- Lowest piece of a toy robot's forearm. The arm rests and slides on it when it touches the table.
- Datum: centre of its upper joint face.
- Above it lie two plates side by side, each 7.8 x 15.8 mm, their middles at x ±4 mm. Each has room for two 4.8 x 1.7 mm studs, at y ±4 mm. This piece must tie the two together.
- Load: pressed on by hand with up to about 90 N; in use no more than the robot's weight, 1.6 N.
- No edge may catch on a tablecloth or a loose brick.
- Visible from below and from the side. 100,000 a year.

Sliding without catching asks for a dish: a flat of 4 mm in the middle, then a 9.7 mm radius that rises 2.0 mm to the rim. The disc is 15.8 mm across and 3.2 mm high, the system's plate height, with a 1.2 mm upright rim.

Four studs on top, two into each plate, tie the pair together. At the corners of the grid they would overhang the round outline, so their outer sides are cut back to it.

It is injection moulded in ABS. The dish lies in a polished cavity and the studs in the other half, so the parting line runs round the top edge, away from the table. A 4.78 mm recess, 1.7 mm deep, takes plastic out of the middle and leaves 1.5 mm. The ring round it stays up to 3.2 mm thick, and more under the studs, which costs cooling time.

The model, in CadQuery:

```python
"""Skid plate. The origin is the middle of its underside, 3.2 mm below the brief's datum; z points up to the studs."""

from math import radians, tan
import cadquery as cq

PITCH = 8.0
PLATE = 3.2
PLAY = 0.1  # each side of a piece stays this far inside the grid
TWO = 2 * PITCH - 2 * PLAY
WALL = 1.5
ROOF = 1.2
STUD_D, STUD_H = 4.8, 1.7
SEAT = STUD_D - 0.02  # here only the diameter of the recess, which is straight and takes no stud
DRAFT = 0.6
SLOPE = tan(radians(DRAFT))


def level(z):
    return cq.Workplane("XY", origin=(0, 0, z))


def round_studs(z):
    """Four studs, cut back to the round outline."""
    four = (
        level(z)
        .rarray(PITCH, PITCH, 2, 2)
        .circle(STUD_D / 2)
        .extrude(STUD_H)
        .faces(">Z")
        .edges()
        .fillet(0.2)
    )
    outline = level(z).circle(TWO / 2 - PLAY - z * SLOPE).extrude(STUD_H)
    return four.intersect(outline)


skid = (
    cq.Workplane("XZ")
    .moveTo(TWO / 2, PLATE - ROOF)
    .lineTo(TWO / 2, PLATE)
    .lineTo(0, PLATE)
    .lineTo(0, 0)
    .lineTo(2, 0)
    .tangentArcPoint((TWO / 2, PLATE - ROOF), relative=False)
    .close()
    .revolve(360, (0, 0, 0), (0, 1, 0))
)
skid = skid.union(round_studs(PLATE))
skid = skid.cut(level(PLATE).circle(SEAT / 2).extrude(WALL - PLATE))

result = skid
```
